An operator steers a hanging gripper by a handle frame that stands behind the load, and this part reaches out to it level from the gripper's cross beam. Measured from the beam's middle, it rests on a clamp foot from -60 to 60, and at 872 a leg of the same section drops 1.1 m to carry the handle bars at 908, the lower one 0.9 m below the arm; a hose has to be held along one side on two clips with M5 studs. The worst case is someone falling against a bar with 300 N in any direction, and 60 are made a year.

A push along the arm at the lower bar bends it with 300 x 0.9 = 270 Nm, and a sideways one twists it by as much. A closed section suits both. Square tube 35 x 35 x 2, with its rounded corners, has about 2,580 mm³, which gives 105 MPa in bending; sideways, 300 x 848 / 2,580 = 99 MPa of bending and 62 of shear combine to 146, within S235.

The arm is 950 long, from the foot's far edge to the outside of the corner. That end is sawn at 45 degrees to meet the leg. The mitre closes both tubes and lets the weld run right round the joint. The other end stays square for a plug.

A 2 mm wall is too thin to tap, so the two clips get 7 mm holes for M5 rivet nuts, 250 and 650 from the beam's middle. They lie at mid-height of the side wall, where vertical bending hardly stresses the tube.

The part in build123d (millimetres):

```python
"""Handle arm. The origin is the middle of its mitre; it runs toward -y."""

from build123d import *

RIVET_D = 7
HANDLE_FRONT = -60
HANDLE_BACK = 890
SLIM_W, SLIM_WALL, SLIM_R = 35, 2, 4  # tube of the handle
HANDLE_ARM_CLIPS = (250, 650)
X = Vector(1, 0, 0)
UNDER = (Align.CENTER, Align.CENTER, Align.MAX)


def box_section(plane, w, h, wall, r):
    with BuildSketch(plane) as sketch:
        RectangleRounded(w, h, r)
        RectangleRounded(w - 2 * wall, h - 2 * wall, r - wall, mode=Mode.SUBTRACT)
    return sketch.sketch


def drill(d, depth, face, *spots):
    """Holes that enter at the spots, from the side that 'face' points to."""
    with Locations(*[Plane(spot, z_dir=face) for spot in spots]):
        Cylinder(d / 2, depth, align=UNDER, mode=Mode.SUBTRACT)


def mitre(plane):
    """Saws off what lies in front of the plane."""
    split(bisect_by=plane, keep=Keep.BOTTOM)


half, corner = SLIM_W / 2, HANDLE_BACK - SLIM_W / 2
with BuildPart() as part:
    extrude(box_section(Plane.XZ.offset(-half), SLIM_W, SLIM_W, SLIM_WALL, SLIM_R), HANDLE_BACK - HANDLE_FRONT)
    mitre(Plane((0, 0, 0), z_dir=(0, 1, -1)))
    drill(RIVET_D, SLIM_WALL, -X, *[(-half, y - corner, 0) for y in HANDLE_ARM_CLIPS])

result = part.part
```
